In a turbomolecular pump, dry nitrogen must flow up round the shaft above the upper bearing to keep process gas off its grease. This part guides that flow. Heights start at the top face of the bearing's outer ring.

- **Sleeve:** steel, 28.01 mm bore, four 2 mm gas inlets, 90° apart, at height 2.5 mm. Nothing sets the part's angle to them.
- **Shaft:** 17.5 mm diameter, 45,000 rpm, centred in the sleeve. No contact.
- **Bearing:** keep the outer ring (face 24.5 to 27.4 mm diameter) from lifting, clear of the turning inner ring (17.1 mm outside).
- **Above:** a 1.2 mm circlip in a 1.3 mm groove that starts at height 9 mm.
- **Load:** light bearing drag only; thrust goes into the sleeve.
- **Gas:** 25 sccm at 0.5 mbar. At most 1% of the process gas may diffuse back, at 0.04 m²/s.
- **Surroundings:** vacuum, up to 100 °C.
- **Quantity:** 1,000 a year.

Diffusion sets the narrow gap. An 18 mm bore leaves 0.25 mm round the shaft, an area of π × 17.75 × 0.25 = 14 mm². At 0.5 mbar, 25 sccm is about 840 cm³/s, so the gas leaves at 60 m/s. Over a 4 mm land, 60 × 0.004/0.04 = 6, and e⁻⁶ lets back about 1/400. Twice the gap would halve the speed and let back 1/20.

Below the land the bore opens to 23.5 mm for 5 mm. This makes a gas chamber and keeps the lower face on the bearing's outer ring only.

The part can sit at any angle, so a groove 3 mm wide round the outside links the sleeve's inlets to its own four 2 mm holes.

It is 9 mm high, to fill the space under the circlip. The outside is 27.95 mm: the 0.06 mm of play lets it slide in, and covers the 0.03 mm by which aluminium outgrows the steel sleeve over 80 K.

With so little load, aluminium 6061-T6 is strong enough. It is turned, cross-drilled in a jig and left bare for vacuum cleaning.

CAD program (FreeCAD, mm):

```python
"""Purge ring."""

import math

import FreeCAD as App
import Part
from FreeCAD import Vector

PLAY = 0.05
BEARING_D = 28
BEARING_W = 8
UPPER_BEARING_Z = 98
PURGE_HOLES, PURGE_HOLE_D, PURGE_HOLE_Z = 4, 2, 108.5
PURGE_RING_Z = UPPER_BEARING_Z + BEARING_W
PURGE_RING_BORE, PURGE_RING_H, PURGE_GAP = 23.5, 9, 0.25
COLLAR_D = 17.5


def cross_holes(count, z, d, hole_d, depth, first=0):
    """Holes drilled inward from diameter d, evenly spaced around the z axis."""
    drills = []
    for k in range(count):
        angle = math.radians(first + 360 * k / count)
        outward = Vector(math.cos(angle), math.sin(angle), 0)
        drills.append(Part.makeCylinder(hole_d / 2, depth, outward * (d / 2) + Vector(0, 0, z), -outward))
    return drills


outer, gap, holes = (BEARING_D - PLAY) / 2, COLLAR_D / 2 + PURGE_GAP, PURGE_HOLE_Z - PURGE_RING_Z
bore = PURGE_RING_BORE / 2
chamfer = 0.2
groove_r = (BEARING_D - 1.5) / 2
groove_w = PURGE_HOLE_D + 1

# Half section as (radius, height), with the chamfers and the groove
section = [
    (bore, 0),
    (outer - chamfer, 0),
    (outer, chamfer),
    (outer, holes - groove_w / 2),
    (groove_r, holes - groove_w / 2),
    (groove_r, holes + groove_w / 2),
    (outer, holes + groove_w / 2),
    (outer, PURGE_RING_H - chamfer),
    (outer - chamfer, PURGE_RING_H),
    (gap, PURGE_RING_H),
    (gap, 2 * holes),
    (bore, 2 * holes),
]
points = [Vector(r, 0, z) for r, z in section]
profile = Part.Face(Part.makePolygon(points + points[:1]))
ring = profile.revolve(Vector(0, 0, 0), Vector(0, 0, 1), 360)

ring = ring.cut(cross_holes(PURGE_HOLES, holes, BEARING_D, PURGE_HOLE_D, 4, 45))

result = ring
Part.show(result)
```
